- Middle block of a hydraulic hammer: guides the piston and leads oil to it. Heights from the lower joint face.
- Front head below: recess 130 mm wide, 11 mm deep. Back head above, at 550. Both are 200 × 220 mm.
- Four M30 tie rods pass at (±72, ±78).
- Piston: 100 mm shank, 112 mm collars. On an idle blow the lower collar's face comes down to 175 and must land softly.
- A 140 mm seal holder enters 60 mm from above.
- Control valve on the rear face, ports as x/height: 28 mm at 0/240 and 0/455; 12 mm at 30/298, –30/333, –30/222 and –30/517. Its M12 screws: x = ±47, heights 265 and 490.
- 180 bar, 490 blows a minute of 1,650 J. Catching an idle blow raises 450 to 600 bar under the lower collar.
- No oil may leak onto the chisel.
- 40 a year.

The piston needs hard, straight bores in a block that stands 180 bar, and 600 bar where an idle blow is caught. It is sawn from quenched and tempered 42CrMo4, bored and grooved on the lathe, drilled, then hardened in the bores and ground.

The lower bore is 100 mm, the upper 112 mm. Between them, from 175 to 215, lies a ground cushion that narrows from 112.5 to 112.1 mm. A collar that runs into it has to squeeze the oil out through a shrinking gap, which slows an idle blow. No grinding wheel can make a sharp corner at the cushion's floor: the round that it leaves would catch the collar's edge, which has less than 0.1 mm of room at the side. The wheel therefore runs out into an undercut in the cushion's wall, 3 mm wide and 0.4 mm deep. This is turned before hardening, with its corners rounded to 0.3 mm: a round of 0.5 mm would reach under the collar's edge again. Above the undercut the cushion has already narrowed to 112.1 mm, so the gap stays small to the end.

Four ring galleries of 128 mm feed the valve's ports. The thinnest wall behind these rings, 17 mm, lies between the lowest one and the drilled way for leak oil: 18 MPa × 64/17 gives about 68 MPa there. The cushion is loaded harder. Its wall toward the same way is 24.4 mm behind the undercut, and at 600 bar 60 MPa × 56.5/24.4 gives about 139 MPa on average, and some 175 MPa at the bore. The steel yields at about 500 MPa in this thickness, so it holds.

Three seal grooves close the lower end. A leak groove above them drains to the return, so the seals see little pressure. The valve's face stands 1.5 mm proud of the heads, so the valve seats on this block alone.

CAD program (FreeCAD, mm):

```python
"""Hammer cylinder."""

import FreeCAD as App
import Part
from FreeCAD import Vector

CLEARANCE = {3: 3.4, 4: 4.5, 5: 5.5, 6: 6.6, 8: 9, 10: 11, 12: 13, 16: 17.5, 20: 22, 24: 26, 30: 32}
PITCH = {3: 0.5, 4: 0.7, 5: 0.8, 6: 1, 8: 1.25, 10: 1.5, 12: 1.75, 16: 2, 20: 2.5, 24: 3}
CASE_FOOT_Z = -1560
FOOT_PLATE = (320, 390, 30)
CASE_Z = CASE_FOOT_Z + FOOT_PLATE[2]
BODY = (200, 220)
BUFFER_T = 25
TIE_ROD = 30
TIE_AT = (72, 78)
FRONT_H = 445
CYLINDER_H = 550
BODY_SPIGOT = (130, 10)
VALVE_SEAT_Y = BODY[1] / 2 + 1.5  # the milled face for the valve stands proud of both heads
FRONT_Z = CASE_Z + BUFFER_T
CYLINDER_Z = FRONT_Z + FRONT_H
STRIKE_Z = -1160
PISTON = [(80, 70), (100, 320), (112, 400), (100, 440), (112, 500), (98, 740)]  # diameters, and where each ends
PISTON_IDLE = 45
GALLERY_D = 128
COLLAR_BORE_FROM, CUSHION_D = STRIKE_Z - PISTON_IDLE + PISTON[1][1] - CYLINDER_Z, (112.1, 112.5)  # at its floor and its mouth
CUSHION_UNDERCUT = (0.8, 3, 0.3)  # the grinding wheel's run-out at the floor: on the diameter, wide, and the radius of its corners, which stay clear of the collar's edge
GALLERIES = {"supply": (240, 50, 0, 28), "pilot": (298, 14, 30, 12), "return": (333, 16, -30, 12), "top": (455, 70, 0, 28)}  # height, width; port's x and d
PILOT_THROTTLE = (4, 45)  # the return gallery's port narrows to this diameter at this depth, which slows the spool
SEAL_HOLDER = (140, 80)
SEAL_HOLDER_IN = 60
SMALL_EYE = (12, 22)
EYE_HOLES = [(-86, 0), (86, 0)]
LOWER_SEALS = {"wiper": (112, 7, 70), "rod": (120, 12, 84), "buffer": (115, 6, 103)}  # diameter, width, height
LEAK_GROOVE, LEAK_PORT_Z, LEAK_PORT_D, LEAK_WAY_Y = (112, 12, 123), (222, 517), 12, 85  # diameter, width, height; the ports to the valve's return way
LEAK_PLUG, VENT_PLUG = (20, 1.5, 10), (12, 1.5, 10)
O_RING_LEAD, HOLDER_RELIEF_W = (1.5, 4), 14  # the ramp that takes an O-ring into a bore, and past the leak port
VALVE_BODY_Z = 200
VALVE_SCREWS = [(x, z) for x in (-47, 47) for z in (65, 290)]


def corners(width, length):
    return [(x * width / 2, y * length / 2) for x in (-1, 1) for y in (-1, 1)]


def half_section(points):
    """(r, z) points."""
    outline = [Vector(r, 0, z) for r, z in points]
    return Part.Face(Part.makePolygon(outline + outline[:1]))


def drill(d, depth, thread=None):
    """The room of a drilled hole from z = 0 down, with the drill's point; thread: (diameter, depth) at its mouth."""
    mouth = [(thread[0] / 2, 0), (thread[0] / 2, -thread[1]), (d / 2, -thread[1])] if thread else [(d / 2, 0)]
    section = half_section([(0, 0), *mouth, (d / 2, -depth), (0, -depth - 0.3 * d)])
    return section.revolve(Vector(0, 0, 0), Vector(0, 0, 1), 360)


def tap_drill(d, pitch=None):
    return round(d - (pitch or PITCH[d]) + 0.01, 1)


def tap(d, depth, pitch=None):
    return drill(tap_drill(d, pitch), depth + 3 * (pitch or PITCH[d]), (d, depth))


def facing(origin, outward):
    """A place whose z points outward."""
    return App.Placement(Vector(*origin), App.Rotation(Vector(0, 0, 1), Vector(*outward)))


TIE_HOLES = corners(2 * TIE_AT[0], 2 * TIE_AT[1])
SUPPLY_FROM, HOLDER_Z = GALLERIES["supply"][0] - GALLERIES["supply"][1] / 2, CYLINDER_H - SEAL_HOLDER_IN
HOLDER_R = SEAL_HOLDER[0] / 2
HOLDER_RELIEF = [(HOLDER_R + out * O_RING_LEAD[0], LEAK_PORT_Z[1] + side * (HOLDER_RELIEF_W / 2 + (1 - out) * O_RING_LEAD[1])) for side, out in ((-1, 0), (-1, 1), (1, 1), (1, 0))]
HOLDER_MOUTH = [(HOLDER_R, CYLINDER_H - O_RING_LEAD[1]), (HOLDER_R + O_RING_LEAD[0], CYLINDER_H)]
LOWER_GROOVES = {**{f"{name} seal": (d, z, z + width + 1) for name, (d, width, z) in LOWER_SEALS.items()}, "leak oil": (LEAK_GROOVE[0], LEAK_GROOVE[2] - LEAK_GROOVE[1] / 2, LEAK_GROOVE[2] + LEAK_GROOVE[1] / 2)}
UPPER_GROOVES = {name: (GALLERY_D, z - width / 2, z + width / 2) for name, (z, width, _, _) in GALLERIES.items()}
PORT_DEPTH = 62
VALVE_THREAD = 25
RETURN_X = GALLERIES["return"][2]
PORTS = [*[(x, z, d) for z, _, x, d in GALLERIES.values()], *[(RETURN_X, z, LEAK_PORT_D) for z in LEAK_PORT_Z]]  # between cylinder and valve
SHORT_PORTS = {LEAK_PORT_Z[0]: VALVE_SEAT_Y - LEAK_WAY_Y, GALLERIES["return"][0]: PILOT_THROTTLE[1]}  # their depths, by height
LEAK_MOUTHS = [((RETURN_X, LEAK_WAY_Y, 0), (0, 0, -1)), ((RETURN_X, VALVE_SEAT_Y, LEAK_GROOVE[2]), (0, 1, 0))]


def plugged(at, outward, depth, size):
    """A drilling whose mouth is tapped for a plug or adapter of that thread, pitch and length."""
    d, pitch, length = size
    return at, outward, tap_drill(d, pitch), depth, (d, length + 2 * pitch, pitch)


CYLINDER_HOLES = [plugged(*LEAK_MOUTHS[0], LEAK_PORT_Z[0] + LEAK_PORT_D / 2 + 2, LEAK_PLUG), plugged(*LEAK_MOUTHS[1], PORT_DEPTH + 4, VENT_PLUG),
                  *[((x, VALVE_SEAT_Y, z), (0, 1, 0), d, SHORT_PORTS.get(z, PORT_DEPTH), None) for x, z, d in PORTS],
                  ((RETURN_X, VALVE_SEAT_Y - PILOT_THROTTLE[1], GALLERIES["return"][0]), (0, 1, 0), PILOT_THROTTLE[0], PORT_DEPTH - PILOT_THROTTLE[1], None)]

lower, upper, foot = PISTON[1][0] / 2, PISTON[2][0] / 2, -BODY_SPIGOT[1]
undercut_r, undercut_top = (CUSHION_D[0] + CUSHION_UNDERCUT[0]) / 2, COLLAR_BORE_FROM + CUSHION_UNDERCUT[1]

block = Part.makeBox(BODY[0], BODY[1] / 2 + VALVE_SEAT_Y, CYLINDER_H, Vector(-BODY[0] / 2, -BODY[1] / 2, 0))
spigot = Part.makeCylinder(BODY_SPIGOT[0] / 2 - 0.04, BODY_SPIGOT[1], Vector(0, 0, foot))
spigot = spigot.makeChamfer(1, [e for e in spigot.Edges if abs(e.BoundBox.ZMax - foot) < 1e-3])
block = block.fuse(spigot).removeSplitter()

bore = half_section([(0, foot), (lower + 1, foot), (lower, foot + 1), (lower, COLLAR_BORE_FROM), (undercut_r, COLLAR_BORE_FROM), (undercut_r, undercut_top),
                     (CUSHION_D[0] / 2, undercut_top), (CUSHION_D[1] / 2, SUPPLY_FROM), (upper, SUPPLY_FROM),
                     (upper, HOLDER_Z), (HOLDER_R, HOLDER_Z), *HOLDER_RELIEF, *HOLDER_MOUTH, (0, CYLINDER_H)]).revolve(Vector(0, 0, 0), Vector(0, 0, 1), 360)
bore = bore.makeFillet(CUSHION_UNDERCUT[2], [e for e in bore.Edges if isinstance(e.Curve, Part.Circle) and abs(e.Curve.Radius - undercut_r) < 1e-6])
block = block.cut(bore)

for d, low, high in (*LOWER_GROOVES.values(), *UPPER_GROOVES.values()):
    block = block.cut(Part.makeCylinder(d / 2, high - low, Vector(0, 0, low)))
for x, y in TIE_HOLES:
    block = block.cut(Part.makeCylinder(CLEARANCE[TIE_ROD] / 2, CYLINDER_H + 2, Vector(x, y, -1)))
for at, outward, d, depth, thread in CYLINDER_HOLES:
    block = block.cut(drill(d, depth, thread).transformed(facing(at, outward).toMatrix()))
for x, z in VALVE_SCREWS:
    block = block.cut(tap(12, VALVE_THREAD).transformed(facing((x, VALVE_SEAT_Y, VALVE_BODY_Z + z), (0, 1, 0)).toMatrix()))
for x, y in EYE_HOLES:
    block = block.cut(tap(*SMALL_EYE).translated(Vector(x, y, CYLINDER_H)))

result = block.removeSplitter()
Part.show(result)
```
